Eight of these posts hold the two decks of a quadcopter 25 mm apart. An M3 screw enters each end on the axis and reaches 5.5 mm in; where an arm is clamped beneath, the lower screw pulls with up to 180 N, and on four of the posts a soft plastic sleeve with a 5.85 mm bore is pushed on by hand and must grip lightly. The aircraft has to stay light, crews undo the screws often, and the yearly need is 16,000.

A 5.85 mm sleeve that should grip lightly asks for a 6 mm post, so both ends have that diameter for 4 mm. Between them nothing needs it, and the post narrows to 5 mm to save weight. The taper ends 5.5 mm from each face, just where the screw ends, so the thread in use has the thicker wall round most of its length.

I turn it from 6061 aluminium bar and anodise it, since it is light and cuts fast at 16,000 a year. The M3 threads are 7 mm deep, with 2 mm more drilled for the tap, so a screw never bottoms. A pull of 180 N over 5.5 mm of thread is 180 / (π x 3 x 5.5) = 3.5 MPa, which leaves plenty for repeated tightening. Chamfers of 0.3 mm lead the sleeve on. Both ends are alike, so it cannot be fitted upside down.

The part in CadQuery (millimetres):

```python
"""Standoff."""

import cadquery as cq

BODY_H = 25  # clear height between the decks
POST_D, POST_WAIST_D, POST_END, POST_TAPER, POST_TAP = 6, 5, 4, 1.5, 7
TAP_ROOM, LEAD_IN = 2, 0.3  # drilled past a blind thread; chamfer round each end


def section(points):
    """A half section (radius, z) to revolve about z."""
    return cq.Workplane("XZ").polyline(points).close()


end, waist = POST_D / 2, POST_WAIST_D / 2
lower = [(0, 0), (end - LEAD_IN, 0), (end, LEAD_IN), (end, POST_END), (waist, POST_END + POST_TAPER)]
post = section(lower + [(r, BODY_H - z) for r, z in lower[::-1]]).revolve(360, (0, 0), (0, 1))

tap = (
    cq.Workplane("XY")
    .circle(1.5).extrude(POST_TAP)  # M3
    .union(cq.Workplane("XY").circle(1.25).extrude(POST_TAP + TAP_ROOM))
)
post = post.cut(tap).cut(tap.mirror("XY", (0, 0, BODY_H / 2)))

result = post
```
